A small motor sits in a sleeve at the end of a hollow arm on a toy quadcopter. Its rear and the arm's open underside need closing, so that the leads cannot be snagged.

Datum: motor axis, x along the arm, z = 0 at the motor's rear rim, z up, mm.

- Sleeve: 10.3 outside, from z 0 up past 15. Two wedges at ±y, 1.3 wide and 0.7 proud, have their upper faces at z 11.
- Cooling windows in the sleeve at 142° and 218° from x, up to z 15.5. The motor sheds 1.1 W in hover and 2.8 W at full throttle, or 3.8 W on a fresh cell.
- Arm: underside at z 11.4 from x 10 to 42.3. Between the sleeve and x 10 its two side walls reach down to z 3.1, and measure about 6.2 over the outside at the sleeve. Its channel is about 4.5 wide inside near the sleeve and 6.9 from x 17. A 3.1 screw boss stands at x 31.3. From x 28.4 on, the arm sits in a seat whose floor touches its underside.
- Two 0.8 leads leave the motor's rear and enter the channel.
- Under one of the two motors a skid, 7 wide, lies at z −4.5. A rib on it, 0.9 wide, reaches up to z −3.4.
- It must come off for a motor change. 400,000 a year.

One piece can do both jobs: a cap over the sleeve, with a tongue that runs on under the arm. I injection mould it in PP, which springs over the wedges and survives repeated removal.

The cap is 12.3 mm across at its widest, 12.7 mm over the ribs at ±y, and reaches from z −3.3 to 14.5. Two slots, open at the bottom, leave a band of wall above each. That band rides up over its wedge and hooks on the upper face with 0.25 mm of play. The motor's rim rests on a ledge inside, with room below for the leads to turn. They leave by a spout on the arm side.

The tongue is 0.75 mm thick, lies inside the channel and ends flush with the arm's underside. A 3.3 mm hole passes the screw boss. The seat's floor lies under the tongue, so for a motor change the arm comes out of its seat first, and then the cover comes off.

Air must reach the can, so two 3.4 mm slots line up with the sleeve's windows, and seven holes pierce the base. The base ends at z −3.3, 0.1 mm clear of the skid's rib. In a knock the rib bears on the base and keeps the skid off the holes.

CAD program (CadQuery, mm):

```python
"""Keel arm cover."""

import math
import cadquery as cq

DRAFT = 0.7
SHUT_OFF = 3.5  # lean of the windows and notches in which one half of a mould shuts on the other
WALL = 0.75
KEEL_DUCT = 56
KEEL_POD = 30.9
KEEL_SEAT = 21.5
NOTCH_ROOF = 31
ARM_W, ARM_NECK, ARM_H = 8.4, 6, 5
ARM_TENON = 14
ARM_SCREW = 3
ARM_BOSS = 3.1
GUSSET = 10
MOTOR_D = 8.5
MOTOR_L = 20
POD_D = 10.3
POD_LIP = 0.8
POD_BAND = 3
CAP_D, CAP_RIBS, CAP_DEPTH, CAP_H, CAP_SPOUT = 12.1, 13.6, 3.3, 14.5, 5.4
WINDOWS = (142, 218)
WINDOW_W = 3.4
CATCH_W = 1.3
CATCH_Z = 11
ARM_ROOT = KEEL_DUCT / 2 + 0.3  # from the rotor's axis to the face of the arm's flange
FOOT = KEEL_POD - POD_LIP - MOTOR_L  # height of the motor's rear rim
Z_AXIS = ((0, 0, 0), (0, 0, 1))


def slope(degrees):
    return math.tan(math.radians(degrees))


def rect(u0, u1, v0, v1):
    return [(u0, v0), (u1, v0), (u1, v1), (u0, v1)]


def strip(line, width):
    """The outline of a band of that width along a line."""
    spots = [cq.Vector(*p) for p in line]
    across = [cq.Vector(a.y - b.y, b.x - a.x).normalized() for a, b in zip(spots, spots[1:])]
    out = [(m + n) * (width / 2 / (1 + m.dot(n))) for m, n in zip([across[0], *across], [*across, across[-1]])]
    return [(p.x, p.y) for p in [s + o for s, o in zip(spots, out)] + [s - o for s, o in zip(spots, out)][::-1]]


def sketch(corners, level, inset=0.0, r=0.0):
    """A counterclockwise outline at a level, drawn in all round by inset."""
    spots = [cq.Vector(x, y, level) for x, y in corners]
    points = []
    for before, spot, after in zip(spots[-1:] + spots[:-1], spots, spots[1:] + spots[:1]):
        a, b = (spot - before).normalized(), (after - spot).normalized()
        points.append(spot + cq.Vector(-a.y - b.y, a.x + b.x, 0) * (inset / (1 + a.dot(b))))
    wire = cq.Wire.makePolygon(points, close=True)
    return wire.fillet2D(r - inset, wire.Vertices()) if r else wire


def loft(wires):
    return cq.Workplane(obj=cq.Solid.makeLoft(wires, True))


def drafted(corners, *levels, draft=DRAFT, inset=0.0, r=0.0):
    """A ruled loft: full size at the first level, and leaning in by draft toward each of the others."""
    return loft([sketch(corners, z, inset + abs(z - levels[0]) * slope(draft), r) for z in sorted(levels)])


def slab(corners):
    """An outline in (x, z), extruded over more than the width of the arm."""
    return cq.Workplane("XZ").polyline(corners).close().extrude(ARM_W, both=True)


def arm_plan(end):
    return [(0, -ARM_NECK / 2), (6, -ARM_NECK / 2), (17, -ARM_W / 2), (end, -ARM_W / 2), (end, ARM_W / 2), (17, ARM_W / 2), (6, ARM_NECK / 2), (0, ARM_NECK / 2)]


def arm_channel(play):
    """The cable way under the arm."""
    end = ARM_ROOT + ARM_TENON + 2
    roof = KEEL_SEAT + ARM_H - WALL - FOOT
    way = slab([(POD_D / 2 + 0.2, roof), (end, roof), (end, -FOOT), (POD_D / 2 - 0.1, -FOOT)])
    return way.intersect(drafted(arm_plan(end), -FOOT, NOTCH_ROOF - FOOT, inset=WALL + play - KEEL_SEAT * slope(DRAFT)))


def cover_line():
    """Outer face of the arm cover, in (x, z) from the motor's rear rim: up the spout and the gusset, and along the arm to the end of its tenon."""
    x0, z0 = GUSSET - 0.5, POD_BAND + 0.1
    x1, z1 = GUSSET, KEEL_SEAT - FOOT
    return [(x0 - (x1 - x0) * (z0 + CAP_DEPTH) / (z1 - z0), -CAP_DEPTH), (x1, z1), (ARM_ROOT + ARM_TENON - 0.3, z1)]


def cap_room():
    """Inside of the cap: the sleeve, the ledge under the motor, the room for its leads and their way out."""
    r, ledge, floor = POD_D / 2 - 0.025, MOTOR_D / 2 - 0.4, WALL - CAP_DEPTH
    room = (
        cq.Workplane("XZ")
        .polyline([(0, floor), (ledge - 0.2, floor), (ledge, 0), (r - 0.03, 0), (r, POD_BAND - 0.1), (r + 0.06, POD_BAND + 0.2), (r + 0.18, CAP_H + 1), (0, CAP_H + 1)])
        .close()
        .revolve(360, (0, 0, 0), (0, 1, 0))
    )
    return room.union(drafted(rect(0, GUSSET - 1.9, -1.7, 1.7), floor, CAP_H + 1, draft=-DRAFT, r=0.5))


def cap_slot():
    """Open below, so that the sleeve above it is a spring hook for one of the pod's wedges."""
    plan = rect(-CATCH_W / 2 - 0.15, CATCH_W / 2 + 0.15, POD_D / 2, CAP_RIBS / 2)
    top, parting, foot = CATCH_Z + 0.25, -WALL, -CAP_DEPTH - 1
    # by SHUT_OFF as far as the mould's parting, and by draft from there on
    wide = -(top - parting) * slope(SHUT_OFF)
    return loft([sketch(plan, foot, wide - (parting - foot) * slope(DRAFT)), sketch(plan, parting, wide), sketch(plan, top)])


def arm_cover_body():
    """A cap that snaps over the pod, with a tongue that shuts the leads in over the whole length of the arm. z = 0 is the motor's rear rim."""
    r, line = CAP_D / 2, cover_line()
    cover = (
        cq.Workplane("XZ")
        .polyline([(0, -CAP_DEPTH), (r - 1.55, -CAP_DEPTH), (r - 1.3, -1.5), (r + 0.12, -WALL), (r - 0.04, CAP_H), (0, CAP_H)])
        .close()
        .revolve(360, (0, 0, 0), (0, 1, 0))
        .faces("<Z")
        .edges("%CIRCLE")
        .fillet(0.8)
    )
    for turn, half in ((90, 2.15), (180, 0.6), (270, 2.15)):
        rib = drafted(rect(r - 0.9, CAP_RIBS / 2 - half / 5, -half, half), -WALL, CAP_H - 0.5)
        cover = cover.union(rib.rotate(*Z_AXIS, turn))
    for turn, half, low in ((0, ARM_NECK / 2 + 0.4, POD_BAND), *[(turn, WINDOW_W / 2, 1) for turn in WINDOWS]):
        window = drafted(rect(1, GUSSET, -half, half), low, CAP_H + 1, draft=-1)
        cover = cover.cut(window.rotate(*Z_AXIS, turn))
    slot = cap_slot()
    cover = cover.cut(slot).cut(slot.rotate(*Z_AXIS, 180))

    # spout for the leads, and tongue with a hole for the arm's boss
    boss = cq.Workplane("XY").center(ARM_ROOT + ARM_SCREW, 0).circle(ARM_BOSS / 2 + 0.1).extrude(CAP_H + 5)
    tongue = (
        slab(strip([(line[0][0], line[0][1] + 0.5), *line[1:]], 2 * WALL))
        .intersect(arm_channel(0.08))
        .cut(boss)
        .union(drafted(rect(0, GUSSET + 1, -CAP_SPOUT / 2, CAP_SPOUT / 2), -WALL, -CAP_DEPTH, POD_BAND))
        .intersect(slab([(0, -CAP_DEPTH), *line, (line[-1][0], CAP_H + 5), (0, CAP_H + 5)]))
    )
    cover = cover.union(tongue).cut(cap_room())

    # vents under the motor
    floor = cq.Workplane("XY", origin=(0, 0, -CAP_DEPTH))
    return cover.cut(floor.polarArray(2.6, 30, 360, 6).circle(0.7).extrude(WALL)).cut(
        cq.Workplane("XY", origin=(0, 0, -CAP_DEPTH)).circle(0.9).extrude(WALL)
    )


result = arm_cover_body()
```
